One gear for all shafts of two small winches: motor to spool, and spool to feed roller. All pairs run one to one at 14 mm centres, so a single design should do, six in a product and 1,200 a year.

The shafts are 3 mm with a flat that leaves 2.5 mm. The flat is available over 6.1 mm, from 3.9 mm in front of the mounting plate's inner face to the shaft's end at 10 mm. The plate is 3.5 mm thick, and a cover begins at 11.2 mm.

The worst mesh passes 0.47 N m, at peaks 0.55 N m, at up to 55 rpm, in both directions, with frequent reversals. Play on the shaft would blur the position reading, so it must be taken up. The gears are greased once, at assembly.

At 14 mm centres and one to one, the pitch circle is 14 mm. Module 0.5 gives 28 teeth and a 15 mm outside diameter.

The tooth force is 0.47 / 0.007 = 67 N. With a 3 mm face the root sees 67 / (3 x 0.5 x 0.35) = 128 MPa. That, and 150 MPa at the peaks, is beyond plastics and easy for quenched and tempered 42CrMo4. The blank is turned, its D-bore broached, and the teeth hobbed on that bore so that they run true to the shaft. Each gear's teeth are cut 0.05 mm thin, so a pair has 0.1 mm of backlash.

A 9 mm hub brings the length to 6.5 mm. The D-bore then uses all 6.1 mm of the shaft's flat, and the gear still ends 0.8 mm short of the cover.

The flat carries the torque. An M2 set screw through the hub presses on it and takes up the 0.02 mm of play. The teeth sit at the plate's end, which keeps the overhang short.

The model, in CadQuery:

```python
"""Gear. Runs greased.

z = 0 is its toothed end, which sits 3.9 mm in front of the mounting plate's inner face; SHAFT_END counts from that face."""

import math
import cadquery as cq

MODULE = 0.5
TEETH = 28
BACKLASH = 0.05  # taken off each gear's teeth, so a pair has twice this
GEAR_W = 3
GEAR_L = 6.5
GEAR_HUB = 9
SHAFT = 3
SHAFT_FLAT = 2.5
SHAFT_END = 10


def polar(r, angle):
    return (r * math.cos(math.radians(angle)), r * math.sin(math.radians(angle)))


LEAD_IN = 0.3

SET_SCREW_Z, D_BORE_PLAY = (GEAR_W + GEAR_L) / 2, 0.02

pitch = MODULE * TEETH / 2
base, root, tip = pitch * math.cos(math.radians(20)), pitch - 1.25 * MODULE, pitch + MODULE


def half(r):  # half a tooth's angle at a radius
    involute = lambda at: math.tan(math.acos(base / at)) - math.acos(base / at)
    return math.degrees((math.pi * MODULE / 2 - BACKLASH) / 2 / pitch + involute(pitch) - involute(max(r, base)))


outline = cq.Workplane("XY").moveTo(*polar(root, -half(root)))
for k in range(TEETH):
    at = k * 360 / TEETH
    outline = (
        outline.threePointArc(polar(pitch, at - half(pitch)), polar(tip, at - half(tip)))
        .lineTo(*polar(tip, at + half(tip)))
        .threePointArc(polar(pitch, at + half(pitch)), polar(root, at + half(root)))
    )
    if k < TEETH - 1:
        outline = outline.lineTo(*polar(root, at + 360 / TEETH - half(root)))
gear = outline.close().extrude(GEAR_W)

hub = (
    cq.Workplane("XY", origin=(0, 0, GEAR_W))
    .circle(GEAR_HUB / 2)
    .extrude(GEAR_L - GEAR_W)
    .faces(">Z")
    .chamfer(LEAD_IN)
)

flat = cq.Workplane("XY", origin=(0, SHAFT_FLAT - SHAFT / 2 + D_BORE_PLAY, 0)).box(
    2 * SHAFT, SHAFT, SHAFT_END + 1, centered=(True, False, False)
)
bore = cq.Workplane("XY").circle(SHAFT / 2).extrude(GEAR_L).cut(flat)  # the D carries the torque; the screw only takes up its play
set_screw = cq.Workplane("XZ", origin=(0, 0, SET_SCREW_Z)).circle(2 / 2).extrude(-GEAR_HUB)

result = gear.union(hub).cut(bore).cut(set_screw)
```
